- Wheel centre for a 25 kg laden rover, joining a solid tyre to a hub. It is seen from outside, so looks count.
- Datum: the tyre's inner face, z outward.
- Tyre: 125 mm across, 40.5 mm wide, bonded on. Its bore tapers from 97 mm at the outer side to 95.6 mm at z 1.5.
- Hub: 24.95 mm across, comes from inside and ends at z 25, with three M3 threads, 8 mm deep, on a 19 mm circle.
- An axle nut, 9.2 mm over its corners, stands out of the hub's end to z 31.2, and the axle's 5 mm thread to z 33.
- M3 x 10 cap screws hold the wheel. A 32 mm snap-in cap with 0.5 mm barbs hides them. Its skirt ends at z 29; the barbs crest at z 31.5 and slope back to the skirt by z 32.2.
- 62 N standing, more over bumps; dry floors.
- Yearly need: 2,400.

At 2,400 a year, a spoked wheel with a barrel, a boss and a domed face suits die casting, here in A380. Everything is drawn along the axle. The tyre's taper serves as 1° of draft outside; the barrel's inside has 2°, so its wall grows from 1.5 mm at the edge to 2.7 mm at the spokes. Five forked spokes leave drafted windows, and each stem is cored from behind.

The hub enters a 25 mm socket 15 mm deep, which centres the wheel, and stops at a 4 mm web. The 10 mm screws then reach 6 mm into the hub. An 11 mm hole in the web lets the axle nut through.

In front of the web, a 32 mm socket has a groove 0.6 mm deep for the cap's barbs. Both sockets and the face are turned after casting, because they must run true. The rest is painted, and the turned face stays bright.

The part in build123d (millimetres):

```python
"""Rim."""

from math import cos, radians, sin, sqrt, tan
from build123d import *

CLEAR = {2: 2.4, 2.5: 2.9, 3: 3.4, 4: 4.5, 5: 5.5}  # clearance holes, ISO 273 medium
LEAD_IN = 0.5
TYRE_BEAD = 1.5
RIM_R, RIM_BARREL_WALL, RIM_DRAFT, CORE_DRAFT, WINDOW_DRAFT = 48.5, 1.5, 1, 2, 1.6
RIM_EDGE_Z, RIM_CROWN_Z, SPOKE_BACK, SPOKES = 40.7, 44.4, 24, 5
RIM_DOME = (RIM_R ** 2 + (RIM_CROWN_Z - RIM_EDGE_Z) ** 2) / (2 * (RIM_CROWN_Z - RIM_EDGE_Z))
WINDOW_R, OVAL_R, OVAL_AXES, FORK_R, FORK_ANGLE = 45.8, 35.5, (16.5, 13), 31, 19
STEM_SLOT_R, STEM_SLOT, STEM_CORE = 24, (9, 1.6), (12, 7)
BOSS_R, BOSS_Z, WEB_Z, WEB_T, WEB_HOLE = 16.2, 10, 25, 4, 11
CAP_D = 32
HUB_D = 25
HUB_PCD = 19
HUB_SCREWS = 3
HUB_HOLES = [(HUB_PCD / 2 * cos(radians(a)), HUB_PCD / 2 * sin(radians(a))) for a in range(60, 360, 360 // HUB_SCREWS)]


def barrel_r(z):
    """The rim's outside, on which the tyre is bonded."""
    return RIM_R - (RIM_EDGE_Z - z) * tan(radians(RIM_DRAFT))


def face_z(r):
    """The height of the rim's domed face."""
    return RIM_CROWN_Z - RIM_DOME + sqrt(RIM_DOME ** 2 - r ** 2)


def oval_window(inset):
    with BuildSketch() as window:
        with Locations((OVAL_R, 0)):
            Ellipse(OVAL_AXES[0] - inset, OVAL_AXES[1] - inset)
        with Locations(Rot(0, 0, 180)):
            Circle(WINDOW_R - inset, mode=Mode.INTERSECT)
        fillet(window.vertices().filter_by(lambda v: abs(v.Y) > 1), 1.8 - inset)
    return window.sketch


def fork_window(inset):
    way = Vector(WINDOW_R * cos(radians(FORK_ANGLE)) - FORK_R, WINDOW_R * sin(radians(FORK_ANGLE)))
    apex = Vector(FORK_R + inset * way.length / way.Y, 0)
    with BuildSketch() as window:
        Polygon(apex, apex + Vector(way.X, -way.Y) * 2, apex + way * 2, align=None)
        with Locations(Rot(0, 0, 180)):
            Circle(WINDOW_R - inset, mode=Mode.INTERSECT)
        fillet(window.vertices(), 1.4 - inset)
    return window.sketch


CAP_SEAT = WEB_Z + WEB_T
CAP_GROOVE_Z, CAP_GROOVE_W, CAP_GROOVE_DEEP, CAP_LEAD_IN = CAP_SEAT + 0.7, 2.5, 0.6, 0.8
HUB_SOCKET = [(HUB_D / 2 + LEAD_IN, BOSS_Z), (HUB_D / 2, BOSS_Z + LEAD_IN), (HUB_D / 2, WEB_Z), (WEB_HOLE / 2, WEB_Z)]
CAP_SOCKET = [(WEB_HOLE / 2, CAP_SEAT), (CAP_D / 2, CAP_SEAT), (CAP_D / 2, CAP_GROOVE_Z), (CAP_D / 2 + CAP_GROOVE_DEEP, CAP_GROOVE_Z),
              (CAP_D / 2 + CAP_GROOVE_DEEP, CAP_GROOVE_Z + CAP_GROOVE_W), (CAP_D / 2, CAP_GROOVE_Z + CAP_GROOVE_W),
              (CAP_D / 2, face_z(CAP_D / 2) - CAP_LEAD_IN), (CAP_D / 2 + CAP_LEAD_IN, face_z(CAP_D / 2 + CAP_LEAD_IN))]


def rim_body(centre, stock=0.0):
    """Barrel, boss and five forked spokes round the centre's corners; stock stands on the face."""
    draft, core, lean = (tan(radians(angle)) for angle in (RIM_DRAFT, CORE_DRAFT, WINDOW_DRAFT))
    inner = barrel_r(TYRE_BEAD) - RIM_BARREL_WALL
    top = RIM_CROWN_Z + 0.6
    with BuildPart() as rim:
        with BuildSketch(Plane.XZ):
            with BuildLine():
                edge = (RIM_R - stock * draft, RIM_EDGE_Z + stock)
                Polyline((RIM_R, RIM_EDGE_Z), (barrel_r(TYRE_BEAD), TYRE_BEAD), (inner, TYRE_BEAD), (inner - (SPOKE_BACK - TYRE_BEAD) * core, SPOKE_BACK),
                         (BOSS_R, SPOKE_BACK), (BOSS_R - (SPOKE_BACK - BOSS_Z) * core, BOSS_Z), *centre)
                ThreePointArc(centre[-1], (FORK_R, face_z(FORK_R) + stock), edge)
                if stock:
                    Line(edge, (RIM_R, RIM_EDGE_Z))
            make_face()
        revolve(axis=Axis.Z)
        with BuildPart(mode=Mode.PRIVATE) as openings:
            low = SPOKE_BACK - 1
            for window, turn in ((fork_window, 0), (oval_window, 180 / SPOKES)):
                loft([Pos(0, 0, z) * Rot(0, 0, turn) * window((top - z) * lean) for z in (low, top)], ruled=True)
            with BuildSketch(Plane.XY.offset(top)), Locations((STEM_SLOT_R, 0)):
                SlotOverall(*STEM_SLOT)
            extrude(amount=-2.2, taper=4)
            with BuildSketch(Plane.XY.offset(SPOKE_BACK)), Locations((STEM_SLOT_R, 0)):
                SlotOverall(*STEM_CORE)
            extrude(amount=RIM_EDGE_Z - SPOKE_BACK - 1.5, taper=2.5)  # each stem is cored from behind
        with PolarLocations(0, SPOKES, 180 / SPOKES):
            add(openings.part, mode=Mode.SUBTRACT)
    return rim.part


with BuildPart() as rim:
    add(rim_body(HUB_SOCKET + CAP_SOCKET))
    with Locations(*HUB_HOLES):
        Hole(CLEAR[3] / 2)

result = rim.part
```
